- Turns a drive wheel module by walking round a fixed gear ring. Peak torque 112 N m both ways, 61 rpm, greased, open to dust.
- z = 0 is the top of a 12 mm plate.
- Gear ring: module 3, 94 teeth, 20°, no shift, z 6 to 26; centre distance 175.5 mm.
- Reducer shaft from below: 25 mm diameter, shoulder at z −8, end at z 18.5, M6 thread in its end. Round-ended key 8 × 7 × 25 from z −7.5 to 17.5, standing 3 mm proud.
- Plate: 44 mm hole round the shaft, with flush screw heads beside it.
- A washer and M6 screw clamp the part from above; the vehicle's frame is at z 29.
- Volume: 600 a year.

The ring and the centre distance give 23 teeth, 75 mm over the tips. They run from z 3, clear of the plate's screw heads, to z 21, and 15 mm of that meets the ring.

The key decides the rest. At peak its flank takes 112 / 0.0125 = 9 kN. With all 25 mm in use, 17 mm of it straight, that is about 176 MPa. A pinion only as long as its teeth would hold some 15 mm of key, 10.5 mm straight, and see about 285 MPa. So a 40 mm hub reaches down through the plate to the shaft's shoulder, with 2 mm of air round it. Its wall is still 3.7 mm at the keyway's corners.

The upper end stands 2.5 mm above the shaft's end, so the washer clamps the pinion and not the shaft.

42CrMo4 is turned, broached, hobbed and hardened against the high tooth load. The bore is ground afterwards to restore its fit.

The model, in build123d:

```python
"""Steering pinion."""

import math
from build123d import *

KEYS = {5: (5, 3, 2.3), 6: (6, 3.5, 2.8), 8: (7, 4, 3.3), 10: (8, 5, 3.3)}  # DIN 6885 by width: height, depth in the shaft, depth in the hub
LEAD_IN = 0.5
BACKLASH = 0.1  # off each tooth
PRESSURE_ANGLE = 20
PLATE_THICK = 12
RING_MODULE = 3
STEER_TEETH = 23
STEER_TIP_R = RING_MODULE * (STEER_TEETH / 2 + 1)
TOOTH_EDGE = 2
STEER_FROM, STEER_TO = 3, 21
STEER_BORE, STEER_HUB_R, STEER_KEY = 25, 20, (8, 25)  # the hub reaches down through the plate
REDUCER_COLLAR = (30, 4)


def polar(radius, angle):
    return radius * math.cos(math.radians(angle)), radius * math.sin(math.radians(angle))


def chamfered(points):
    """An outline of (x, y) corners; (x, y, c) is a corner broken by c."""
    out = []
    for k, point in enumerate(points):
        if len(point) == 2:
            out.append(point)
            continue
        for other in (points[k - 1], points[(k + 1) % len(points)]):
            share = point[2] / math.dist(point[:2], other[:2])
            out.append((point[0] + (other[0] - point[0]) * share, point[1] + (other[1] - point[1]) * share))
    return out


def section(points):
    """Half section (radius, height) of a round piece."""
    with BuildSketch(Plane.XZ) as half:
        Polygon(*chamfered(points), align=None)
    return half.sketch


def flank(module, count, shift, thinning, radius):
    """Half the angle that an involute tooth spans at this radius."""
    involute = lambda angle: math.tan(angle) - angle
    pressure, pitch_r = math.radians(PRESSURE_ANGLE), module * count / 2
    thick = module * (math.pi / 2 + 2 * shift * math.tan(pressure)) - thinning
    return math.degrees(thick / (2 * pitch_r) + involute(pressure) - involute(math.acos(min(1, pitch_r * math.cos(pressure) / radius))))


def teeth(module, count, shift=0, thinning=BACKLASH, root=None, tip=None):
    """Outline of a spur gear with a tooth on +X."""
    pitch_r = module * count / 2
    root, tip = root or pitch_r + module * (shift - 1.25), tip or pitch_r + module * (shift + 1)
    foot = max(root, pitch_r * math.cos(math.radians(PRESSURE_ANGLE)))
    side = [(r, flank(module, count, shift, thinning, r)) for r in (foot, 0.55 * foot + 0.45 * tip, tip)]
    rise, fall = ([polar(r, way * angle) for r, angle in side] for way in (-1, 1))
    start, end = polar(root, -side[0][1]), polar(root, side[0][1])
    with BuildLine() as tooth:
        if foot > root:
            Line(start, rise[0])
            Line(fall[0], end)
        ThreePointArc(*rise)
        ThreePointArc(rise[2], (tip, 0), fall[2])
        ThreePointArc(*fall)
        Line(end, polar(root, 360 / count - side[0][1]))
    with BuildSketch() as outline:
        make_face([edge.rotate(Axis.Z, 360 * k / count) for k in range(count) for edge in tooth.edges()])
    return outline.sketch


def keyway(bore, width, height):
    with BuildSketch(Plane.XY.offset(height)) as way:
        Rectangle(bore / 2 + KEYS[width][2], width, align=(Align.MIN, Align.CENTER))
    return way.sketch


def tooth_gaps(module, count, shift, low):
    """What the hob takes away, on a plane at the height low."""
    with BuildSketch(Plane.XY.offset(low)) as gaps:
        Circle(module * (count / 2 + 2 + shift))
        add(teeth(module, count, shift, tip=module * (count / 2 + 1.05 + shift)), mode=Mode.SUBTRACT)
    return gaps.sketch


STEER_HUB = REDUCER_COLLAR[1] - PLATE_THICK
STEER_PINION = [(STEER_BORE / 2, STEER_HUB, LEAD_IN), (STEER_HUB_R, STEER_HUB, LEAD_IN), (STEER_HUB_R, STEER_FROM, 1), (STEER_TIP_R, STEER_FROM), (STEER_TIP_R, STEER_TO, TOOTH_EDGE),
                (STEER_BORE / 2, STEER_TO, LEAD_IN)]

with BuildPart() as pinion:
    revolve(section(STEER_PINION), Axis.Z)
    extrude(tooth_gaps(RING_MODULE, STEER_TEETH, 0, STEER_FROM), amount=STEER_TO - STEER_FROM, mode=Mode.SUBTRACT)
    extrude(keyway(STEER_BORE, STEER_KEY[0], STEER_HUB), amount=STEER_TO - STEER_HUB, mode=Mode.SUBTRACT)

result = pinion.part
```
